Four identical gears in a row, 80 mm apart, switch a magnetic gripper by swinging 190° in alternate directions; the first mesh carries 21 N m, 45 N m at peak. From the gear's underside, 6805 bearings (25 x 37 x 7) sit at z = 0 to 7 and 19 to 26, a fixed plate reaches up to 6.7, a roof starts at 19.3 and the wall is at radius 43. A rotor's stem, 19.9 x 11.9 with R3 corners, enters 9.5 from below and is drawn up by an M6 button screw from above; in gear 1 a drive stem 19.6 x 11.4 also comes down to z = 17. All stems lie along the row at rest, when every gear must mesh, and none may go on upside down. Greased, 150 °C, 600 a year.

Spacing sets the pitch diameter at 80 mm: module 2 with 40 teeth, 84 mm over the tips, 1 mm from the wall. An 11 mm face leaves 0.8 mm to plate and roof.

The first mesh sees 525 N, 1,125 N at peak. With a form factor of 0.39 that is 61 and 131 MPa at the root. Flanks and sockets wear, so the steel is 16MnCr5, turned, milled, hobbed and case-hardened, with the journals ground. The hob runs out freely, as the teeth stand well above the journals.

The lower socket is 12 mm wide and 10 deep, the upper 11.5 wide and 13 deep. The 11.9 mm stem won't enter the upper one, which prevents upside-down fitting. The 3 mm web between them takes the screw.

Teeth start a quarter pitch, 2.25°, from the sockets' long axis, so each tooth faces a gap when all stems lie in line. Forty teeth make half a turn equivalent: either way round is in time.

The part in build123d (millimetres):

```python
"""Pinion."""

import functools
import math
from build123d import *

CLEAR = {5: 5.5, 6: 6.6, 8: 9, 10: 11}
LEAD = 0.5  # lead-in chamfers
MODULE, TEETH, PRESSURE_ANGLE, BACKLASH, FACE_W = 2, 40, 20, 0.08, 11
PITCH_R, TOOTH_PITCH = MODULE * TEETH / 2, MODULE * math.pi
TIP_D = 2 * (PITCH_R + MODULE)
TOOTH_PHASE = 360 / TEETH / 4  # from the sockets' long axis to a tooth: with all sockets along the row, each tooth faces a gap
BEARING_BORE = 25
BEARING_H = 7
JOURNAL_D = BEARING_BORE + 0.012
PINION_COLLAR_D, PINION_COLLAR_H = 28, 0.5
PINION_H = 2 * (BEARING_H + PINION_COLLAR_H) + FACE_W
SOCKET_L, SOCKET_R, SOCKET_FLOOR_R, SOCKET_LEAD = 20, 3, 0.5, 0.6
HUB_SOCKET_W, HUB_SOCKET_H, DRIVE_SOCKET_W, DRIVE_SOCKET_H = 12, 10, 11.5, 13  # unequal, so that no pinion goes on upside down


def half_section(*points):
    """The outline (diameter, z) of a round piece, to be revolved about z."""
    with BuildSketch(Plane.XZ) as section:
        with BuildLine():
            Polyline(*[(d / 2, z) for d, z in points], close=True)
        make_face()
    return section.sketch


def level_edges(part, z):
    """The outer edges of the faces that lie level at z."""
    return [e for f in part.faces().filter_by(Plane.XY) if abs(f.center().Z - z) < 1e-6 for e in f.outer_wire().edges()]


def mouth_edges(part, z):
    """The edges of the openings in the faces that lie level at z."""
    return [e for f in part.faces().filter_by(Plane.XY) if abs(f.center().Z - z) < 1e-6 for w in f.inner_wires() for e in w.edges()]


def socket_outline(width, side_play=0, end_play=0):
    """A socket in the pinion, or with play the stem that sits in it."""
    with BuildSketch() as outline:
        RectangleRounded(SOCKET_L - 2 * end_play, width - 2 * side_play, SOCKET_R)
    return outline.sketch


def pinion_outline():
    """Involute teeth, the first TOOTH_PHASE from +x."""
    angle = math.radians(PRESSURE_ANGLE)
    base, root, tip = PITCH_R * math.cos(angle), PITCH_R - 1.25 * MODULE, TIP_D / 2
    involute = lambda a: math.tan(a) - a
    half = lambda r: (TOOTH_PITCH / 2 - BACKLASH) / (2 * PITCH_R) + involute(angle) - involute(math.acos(min(base / r, 1)))
    polar = lambda r, a: (r * math.cos(a), r * math.sin(a))
    radii = [root + (tip - root) * k / 6 for k in range(7)]
    step = 2 * math.pi / TEETH
    with BuildSketch() as outline:
        with BuildLine():
            for at in (math.radians(TOOTH_PHASE) + k * step for k in range(TEETH)):
                for side in (-1, 1):
                    Spline(*[polar(r, at + side * half(r)) for r in radii])
                ThreePointArc(polar(tip, at - half(tip)), polar(tip, at), polar(tip, at + half(tip)))
                ThreePointArc(polar(root, at + half(root)), polar(root, at + step / 2), polar(root, at + step - half(root)))
        make_face()
    return outline.sketch


@functools.cache
def make_pinion():
    """Teeth between two bearing journals. The lower socket takes the hub's stem; the upper one the head of its screw, and in pinion 1 the coupling's stem."""
    low = BEARING_H + PINION_COLLAR_H
    with BuildPart() as pinion:
        with BuildSketch(Plane.XY.offset(low)):
            add(pinion_outline())
        extrude(amount=FACE_W)
        for z, way in ((low, 1), (low + FACE_W, -1)):
            revolve(half_section((TIP_D - 4 * LEAD, z - way * LEAD), (TIP_D + 2 * LEAD, z - way * LEAD), (TIP_D + 2 * LEAD, z + 2 * way * LEAD)), Axis.Z, mode=Mode.SUBTRACT)
        revolve(half_section((0, 0), (JOURNAL_D - 2 * LEAD, 0), (JOURNAL_D, LEAD), (JOURNAL_D, BEARING_H), (PINION_COLLAR_D, BEARING_H),
                             (PINION_COLLAR_D, PINION_H - BEARING_H), (JOURNAL_D, PINION_H - BEARING_H), (JOURNAL_D, PINION_H - LEAD),
                             (JOURNAL_D - 2 * LEAD, PINION_H), (0, PINION_H)), Axis.Z)
        extrude(socket_outline(HUB_SOCKET_W), HUB_SOCKET_H, mode=Mode.SUBTRACT)
        with BuildSketch(Plane.XY.offset(PINION_H)):
            add(socket_outline(DRIVE_SOCKET_W))
        extrude(amount=-DRIVE_SOCKET_H, mode=Mode.SUBTRACT)
        chamfer(mouth_edges(pinion, 0) + mouth_edges(pinion, PINION_H), SOCKET_LEAD)
        fillet(level_edges(pinion, HUB_SOCKET_H) + level_edges(pinion, PINION_H - DRIVE_SOCKET_H), SOCKET_FLOOR_R)
        Hole(CLEAR[6] / 2)
    return pinion.part


result = make_pinion()
```
